This fitting joins the fixed and sliding tubes of a rack leg and locks them at any height. Datum: the top end of the fixed tube, on its axis, z up.

- Fixed tube: 22.1 mm, below z = 0; it carries the fitting.
- Sliding tube: 19.0 mm, passing through. A 20.4 mm sleeve on it must stop at z = 0.
- Brace: 19.1 mm tube, horizontal at z = -20, ending 13 mm from the axis.
- Rubber ring round the sliding tube from z = 24 to 37: 20.7 mm outside, 21.0 at the top, with two opposite lugs at its foot, 7 wide, 2.5 high, 22.3 mm across.
- Nut: right-hand thread, pitch 3, 25.8 mm root and 24.6 mm crest at z = 10, 1° draft. Its 10° internal cone measures 22.6 mm at z = 37 and must press the ring inward. Its lower edge is at z = 6 when the cone first touches, and needs 2 mm free below.

It holds 200 N along the tube. Tubes push in by hand. 400,000 a year.

One moulding has to be socket, guide, screw and spring, so I use PP, which bends repeatedly without a separate spring.

Below the datum is a socket 34 mm deep with three gripping ribs. Its floor is the shoulder: the hole through it is 19.4 mm, which guides the 19 mm tube with 0.2 mm a side and catches the sleeve by 0.5 mm a side. A branch reaching 42 mm from the axis gives the brace a socket 29 mm deep.

Above the guide, six fingers 13 mm high, parted by 2 mm slots, surround the rubber ring. Their tips carry the 10° cone, so the nut bends them inward and they open again when it lifts. Two windows at their roots catch the ring's lugs.

The body ends at z = 4, which leaves the 2 mm under the nut. The mould splits along the axis, so its halves form the thread, and three side cores form the bores and fingers.

The model, in CadQuery:

```python
"""Collar. Socket, shoulder, threaded guide and collet fingers; the brace's socket points to +Y."""

from math import cos, radians, tan
import cadquery as cq

LOWER_D, UPPER_D = 22, 19  # fixed and sliding tube, bare; the brace has the sliding tube's diameter
WALL, DRAFT, LEAST_DRAFT = 2.2, 1, 0.7  # of the mouldings
TIGHT, LEAD_IN, LEAD_ANGLE = 0.2, 0.4, 15  # undersize of a push fit, and its chamfer
LANDS, LAND_W, RELIEF = 3, 5, 0.4  # ribs that grip in a socket, and the bore's oversize between them
COAT = 0.1  # what the powder adds to a black tube's diameter; its sockets are so much wider
EDGE_R = 0.4
COLLAR_D, COLLAR_DEPTH, COLLAR_TOP = 26.5, 34, 4
BRANCH_Z, BRANCH_L = -20, 42
BRACE_SEAT, GUIDE_D = 13, 19.4
FINGERS, SLOT_W, FINGER_Z, FINGER_TOP, TIP_D, CONE = 6, 2, 24, 37, 22.6, 10
GRIP_RING_D = 20.7
LUG_W = 7
LUG_H = 2.5
PITCH, TURNS, PITCH_D = 3, 4, 25.1
RIDGE_W, FLANK, CREST_R = 1.2, 30, 0.3
MALE_ROOT = 24.3
MALE_CREST = 25.5
THREAD_Z = 10  # where the collar's ridge starts and these diameters hold
FITTING_D = 23.5


def slope(angle):
    return tan(radians(angle))


def thread_wall(d, z):
    """The radius at the collar's height z of the drafted wall that carries a thread."""
    return d / 2 - (z - THREAD_Z) * slope(DRAFT)


def cone_at(r):
    """Radius and collar height of a point on the cone that fingers and nut share."""
    return r, FINGER_TOP - (r - TIP_D / 2) / slope(CONE)


def socket(mouth, d, depth):
    """The room of a socket for diameter d. Ribs grip, and the wall flexes between them, so that a hand can push it home"""
    bore, grip = (d + RELIEF) / 2, (d - TIGHT) / 2
    ribs = cq.Workplane(mouth).polarArray(bore, 0, 360, LANDS).rect(WALL, LAND_W).extrude(depth)
    lead_in = cq.Workplane(mouth).circle(grip + LEAD_IN).extrude(2 * WALL, taper=LEAD_ANGLE)
    return (
        cq.Workplane(mouth).circle(bore).extrude(depth)
        .cut(ribs)
        .union(cq.Workplane(mouth).circle(grip).extrude(depth))
        .union(lead_in)
    )


def thread(root_d, crest_d, z):
    """A right-hand ridge on a drafted wall, starting on +Y at height z."""
    root, crest = (root_d - PITCH_D) / 2 - CREST_R, (crest_d - PITCH_D) / 2
    wide, narrow = (RIDGE_W / 2 - r * slope(FLANK) for r in (root, crest))
    section = (
        cq.Sketch()
        .polygon([(root, -wide), (crest, -narrow), (crest, narrow), (root, wide), (root, -wide)])
        .vertices(">X")
        .fillet(CREST_R)
    )
    slant_height = TURNS * PITCH / cos(radians(DRAFT))
    helix = cq.Wire.makeHelix(PITCH, slant_height, PITCH_D / 2, angle=-DRAFT)
    return (
        cq.Workplane(cq.Plane((PITCH_D / 2, 0, 0), (1, 0, slope(DRAFT)), (0, -1, 0)))
        .placeSketch(section)
        .sweep(helix, isFrenet=True)
        .rotate((0, 0, 0), (0, 0, 1), 90)
        .translate((0, 0, z))
    )


def lug_windows():
    """The room of the two windows for the grip ring's lugs"""
    return cq.Workplane("XY", origin=(0, 0, FINGER_Z)).box(
        2 * COLLAR_D, LUG_W + RELIEF, LUG_H + TIGHT, centered=(True, True, False)
    )


cone_r = thread_wall(MALE_ROOT, FINGER_TOP - WALL)
neck = (thread_wall(MALE_ROOT, COLLAR_TOP), COLLAR_TOP), cone_at(cone_r), (TIP_D / 2, FINGER_TOP)
pocket = (GRIP_RING_D / 2 + (FINGER_TOP - FINGER_Z) * slope(LEAST_DRAFT), FINGER_TOP), (GRIP_RING_D / 2, FINGER_Z)
section = (
    cq.Sketch()
    .polygon([(0, -COLLAR_DEPTH), (COLLAR_D / 2, -COLLAR_DEPTH), (COLLAR_D / 2, COLLAR_TOP), *neck, *pocket,
              (GUIDE_D / 2, FINGER_Z), (GUIDE_D / 2, 0), (0, 0), (0, -COLLAR_DEPTH)])
    .vertices(cq.selectors.BoxSelector((MALE_ROOT / 2, -COLLAR_DEPTH - 1, -1), (COLLAR_D, FINGER_TOP, 1)))
    .fillet(EDGE_R)
)
slots = (
    cq.Workplane("XY", origin=(0, 0, FINGER_Z))
    .polarArray(TIP_D / 2, 0, 360, FINGERS)
    .rect(2 * WALL, SLOT_W)
    .extrude(FINGER_TOP - FINGER_Z, taper=-DRAFT)
)
branch = cq.Workplane("XZ", origin=(0, BRANCH_L, BRANCH_Z)).circle(FITTING_D / 2).extrude(BRANCH_L)
lower_mouth = cq.Plane((0, 0, -COLLAR_DEPTH), (1, 0, 0), (0, 0, 1))
brace_mouth = cq.Plane((0, BRANCH_L, BRANCH_Z), (0, 0, -1), (0, -1, 0))

result = (
    cq.Workplane("XZ")
    .placeSketch(section)
    .revolve(360, (0, 0, 0), (0, 1, 0))
    .cut(slots)
    .cut(lug_windows())
    .union(branch)
    .cut(socket(lower_mouth, LOWER_D + COAT, COLLAR_DEPTH))
    .cut(socket(brace_mouth, UPPER_D + COAT, BRANCH_L - BRACE_SEAT))
    .union(thread(MALE_ROOT, MALE_CREST, THREAD_Z))
)
```
